- One part for two places on a robot's leg, at the tips of two leaf springs, each 48 mm wide.
- Both places: two M4 × 25 button screws, 34 mm apart across the leaf.
- Knee spring: the bar stands on two 7 mm sleeves, 14.1 mm long, above threads 7.5 mm deep. A crowned shoe pushes it outward along its centreline with 2 kN, and rocks 2 degrees.
- Heel spring: the bar lies flat on a 10 mm leaf and holds a bracket on the other side, which is tapped 12 mm through. The bracket pulls with 3.5 kN over both screws. The leaf ends 7 mm beyond the screws' line.
- Dry, indoor use, in view.
- Needed: 40 a year.

The heel sets the strength. If the leaf presses back evenly along 48 mm, the bar's middle takes 3,500 / 48 × (34² / 8 − 7² / 2) = 8.8 N m. A section of 12 × 5 mm has 50 mm³, so that is 175 MPa, below 6061-T6's yield of about 240. At 4 mm it would be 273 and would bend.

Five millimetres also suits the screws in both places: 5.9 mm of thread remain at the knee and 10 at the heel.

The 12 mm width ends 1 mm short of the heel leaf's tip. At the knee it gives the shoe's crown a flat to roll on.

It is a plain strip with two 4.5 mm holes and 2 mm corners, laser-cut from sheet, tumbled and anodised. It is the same either way up, so it can't be fitted wrongly.

CAD program (FreeCAD, mm):

```python
"""Spring bar."""

import FreeCAD as App
import Part
from FreeCAD import Vector

CLEAR = {2.5: 2.9, 3: 3.4, 4: 4.5, 5: 5.5, 6: 6.6, 8: 9}
SPRING_W, CLAMP_T, BAR_W, BAR_PITCH = 48, 5, 12, 34


def pair(centre, pitch):
    return [(centre[0], centre[1] + j * pitch / 2) for j in (-1, 1)]


def drill(shape, spots, d, z0, z1):
    holes = [Part.makeCylinder(d / 2, z1 - z0, Vector(x, y, z0)) for x, y in spots]
    return shape.cut(holes)


bar = Part.makeBox(BAR_W, SPRING_W, CLAMP_T, Vector(-BAR_W / 2, -SPRING_W / 2, 0))
corners = [e for e in bar.Edges if abs(e.CenterOfMass.z - CLAMP_T / 2) < 1e-6]
bar = bar.makeFillet(2, corners)
bar = drill(bar, pair((0, 0), BAR_PITCH), CLEAR[4], 0, CLAMP_T)

result = bar
Part.show(result)
```
